The top of a robot's upper body needs a plate that people can kneel on: 800 N on a foot or knee, anywhere round the edge. Coordinates are from the robot's centre, nose at -y.

It lies on a gasket over a plastic cover, 650 x 950 mm with 105 mm corners and a rounded rim. Twenty M5 pillars stand beneath: (±300, ±70), (±300, ±210), (±300, ±350), (±205, ±440), (±82, 440) and (±137, -379).

A lift deck of 570 x 736 mm with 60 mm corners, centred at y = 43, moves through it. Two fixed mast uprights, 25 x 50 mm, pass through it at (±74, -402). Speakers of 50 mm sound through at (±151, -416). Sensor posts stand at (±225, -365), each with M4 threads 13.5 mm to either side and a cable in the middle. Hands slide along all edges. The plate is too long for our tumbler. Quantity: 200 a year.

Beside the deck only a narrow ledge is left, and it has to carry a knee between pillars 140 mm apart. I use 5 mm 6061-T6, laser-cut. The outline is set in 14 mm from the cover's, clear of the rounded rim, and the deck's opening has 4 mm of play. That leaves a ledge 22 mm wide.

With 800 N midway between two pillars the stress is 0.17 x 800 x 140 / 92 mm³ = 207 MPa, which the alloy bears; a load test must confirm it, also on the strip ahead of the mast. Five millimetres also sinks the heads of the M5 countersunk screws fully, so nothing catches a sleeve.

One opening serves both mast uprights. The posts get a 10 mm cable hole and two 4.5 mm holes, to be screwed from below. Since the tumbler can't take the plate, its edges get a 0.4 mm chamfer on both faces on the router before powder coating; the model leaves it out.

The part in CadQuery (millimetres):

```python
"""Top plate."""

import cadquery as cq

SIDES = (1, -1)
CLEAR = {3: 3.4, 4: 4.5, 5: 5.5, 6: 6.6, 8: 9}
SINK = {4: 8.96, 5: 11.2, 6: 13.44, 8: 17.92}  # ISO 10642


def four(x, y, cx=0, cy=0):
    return [(cx + i * x, cy + j * y) for j in (-1, 1) for i in SIDES]


def pair(x, y=0):
    return [(x, y), (-x, y)]


HALF_W, HALF_L, CORNER_R = 325, 475, 105
TOP_T = 5
TOP_INSET = 14
SPEAKER_AT = (151, -416)
SPEAKER_D = 50
POST_AT = (225, -365)
POST_SCREW_X = 13.5
DECK_X, DECK_FRONT, DECK_REAR, DECK_R, DECK_GAP = 285, -325, 411, 60, 4
DECK_Y, DECK_HALF = (DECK_FRONT + DECK_REAR) / 2, (DECK_REAR - DECK_FRONT) / 2
MAST_SPLIT = -402
TOP_PILLARS = four(300, 70) + four(300, 210) + four(300, 350) + four(205, 440) + pair(82, 440) + pair(137, -379)
POST_HOLE = 10


def pad(w, h, r, y=0):
    """A plate-thick rectangle with corner radius r, centred at y."""
    return cq.Workplane("XY").center(0, y).rect(w, h).extrude(TOP_T).edges("|Z").fillet(r)


# The cover's outline, set in all round
plate = pad(2 * (HALF_W - TOP_INSET), 2 * (HALF_L - TOP_INSET), CORNER_R - TOP_INSET)

# Ways for the deck and the mast's uprights
plate = plate.cut(pad(2 * (DECK_X + DECK_GAP), 2 * (DECK_HALF + DECK_GAP), DECK_R + DECK_GAP, DECK_Y))
plate = plate.cut(pad(183, 53, 6.5, MAST_SPLIT))

# Speakers, pillar screws, posts and post screws
result = (
    plate.faces(">Z")
    .workplane(origin=(0, 0, TOP_T))
    .pushPoints(pair(*SPEAKER_AT))
    .hole(SPEAKER_D + 6)
    .pushPoints(TOP_PILLARS)
    .cskHole(5 + 1, SINK[5], 90)  # the wide hole leaves a land in thin sheet
    .pushPoints(pair(*POST_AT))
    .hole(POST_HOLE)
    .pushPoints([(x + s * POST_SCREW_X, y) for x, y in pair(*POST_AT) for s in SIDES])
    .hole(CLEAR[4])
)
```
